Design the cover for two AAA cells in the back of a child's remote, 200,000 a year. IEC 62115 applies: it opens only with a tool, and the screw must stay with the cover.

Datum: the outer face of the back, on the battery box's centreline; depths go inward. The recess for the cover is 66.9 × 24 mm and 1.5 mm deep. The battery box opens into it over 50.6 × 22 mm, starting 6.9 mm from its left end. Past its left end the back is 1.8 mm thick, with a window 10.6 mm wide through which something can reach behind it. The screw stands 4.2 mm in from the right end of the recess. It is 2.2 × 10, with a Ø4.2 head and a bare neck, Ø1.5 × 3.5 mm, under the head. Its post in the remote begins at a depth of 3.3 mm, at the bottom of a round pocket that is Ø7 mm there and slightly wider at its mouth.

The cells' axes lie 5.45 mm each side of the centreline, at a depth of 7 mm. They are Ø10.3 and mustn't rattle.

One screw is enough if the other end hooks in. A tongue, 10 mm wide and 1.2 mm thick, passes through the window and lies behind the back, overlapping it by 1.4 mm.

The plate is ABS, moulded, 66.5 × 23.6 × 1.5 mm, so it has 0.2 mm of room all round and lies flush.

At the screw a small boss holds a lip 1.3 mm thick with a 1.8 mm hole. The 2.2 mm thread cuts its way through once, at assembly. After that the 1.5 mm neck turns freely in the hole, and the thread can't drop back out. That keeps the screw captive without a washer or clip. The head sinks into a 4.5 mm well.

Two cross ribs, 24 mm apart, rise 1.8 mm from the plate and are hollowed to the cells' 10.3 mm diameter. They steady the cells against rattling.

CAD program (CadQuery, mm):

```python
"""Battery door. Its outer face is z = 0 and +z goes inward; the battery box's centreline lies at y = -36.1."""

import math
import cadquery as cq

DRAFT = 1
SKIN = 1.8
HEAD = 4.7
AAA_D, AAA_L = 10.3, 44.3  # IEC R03
BOX_Y = -36.1
BOX_W = 21.8
CELL_Z = 7
CELL_YS = (BOX_Y + BOX_W / 4, BOX_Y - BOX_W / 4)
DOOR_X = (-32, 34.5)
DOOR_W = 23.6
DOOR_T = 1.5
DOOR_SCREW_X = 30.5
DOOR_SCREW_SEAT = 2
DOOR_TONGUE = (1.6, 10, 1.2)
DOOR_LIP = 1.8
SADDLE_PITCH, SADDLE_T, SADDLE_H = 24, 1.1, 1.8


def lean(height, degrees=DRAFT):
    return height * math.tan(math.radians(degrees))


def turned(*profile):
    """A body of revolution about z through (radius, height)."""
    return cq.Workplane("XZ").polyline(profile).close().revolve(360, (0, 0, 0), (0, 1, 0))


def peg(d, z0, z1, draft=DRAFT):
    """A cone that is d across at z0 and narrows toward z1; a negative draft widens it."""
    return turned((0, z0), (d / 2, z0), (d / 2 - lean(abs(z1 - z0), draft), z1), (0, z1))


def block(x0, x1, wide, z0, z1, draft=0, y=0):
    """A block from x0 to x1, centred on y, that narrows from z0 to z1."""
    long, less = abs(x1 - x0), 2 * lean(abs(z1 - z0), draft)
    return (
        cq.Workplane("XY", origin=((x0 + x1) / 2, y, z0))
        .rect(long, wide)
        .workplane(offset=z1 - z0)
        .rect(long - less, wide - less)
        .loft(ruled=True)
    )


def screw_well(head, clear, start, seat, end):
    """The well for a screw's head, and the clearance hole beyond its seat."""
    return turned((0, start), (head / 2 + lean(seat - start), start), (head / 2, seat), (clear / 2, seat), (clear / 2, end), (0, end))


def make_battery_door():
    reach, wide, thick = DOOR_TONGUE

    # they keep the cells from rattling
    saddle = block(-SADDLE_T / 2, SADDLE_T / 2, BOX_W - 2, DOOR_T, DOOR_T + SADDLE_H, DRAFT, BOX_Y)
    cells = (
        cq.Workplane("YZ")
        .pushPoints([(y, CELL_Z) for y in CELL_YS])
        .circle(AAA_D / 2)
        .extrude(AAA_L / 2, both=True)
    )
    saddles = (
        saddle.translate((-SADDLE_PITCH / 2, 0, 0))
        .union(saddle.translate((SADDLE_PITCH / 2, 0, 0)))
        .cut(cells)
    )

    tongue = (
        cq.Workplane("XZ", origin=(0, BOX_Y, 0))
        .polyline([
            (DOOR_X[0], DOOR_T),
            (DOOR_X[0], SKIN + 0.1),
            (DOOR_X[0] - reach, SKIN + 0.1),
            (DOOR_X[0] - reach + 0.3, SKIN + 0.1 + thick),
            (DOOR_X[0] + 1.4, SKIN + 0.1 + thick),
            (DOOR_X[0] + 1.9, DOOR_T),
        ])
        .close()
        .extrude(wide / 2, both=True)
    )

    screw_at = (DOOR_SCREW_X, BOX_Y, 0)
    return (
        block(*DOOR_X, DOOR_W, DOOR_T, 0, 3, BOX_Y)
        .union(saddles)
        .union(tongue)
        .union(peg(HEAD + 2.1, DOOR_T, DOOR_T + SKIN, 10).translate(screw_at))
        .cut(screw_well(HEAD - 0.2, DOOR_LIP, 0, DOOR_SCREW_SEAT, DOOR_T + SKIN).translate(screw_at))
    )


result = make_battery_door()
```
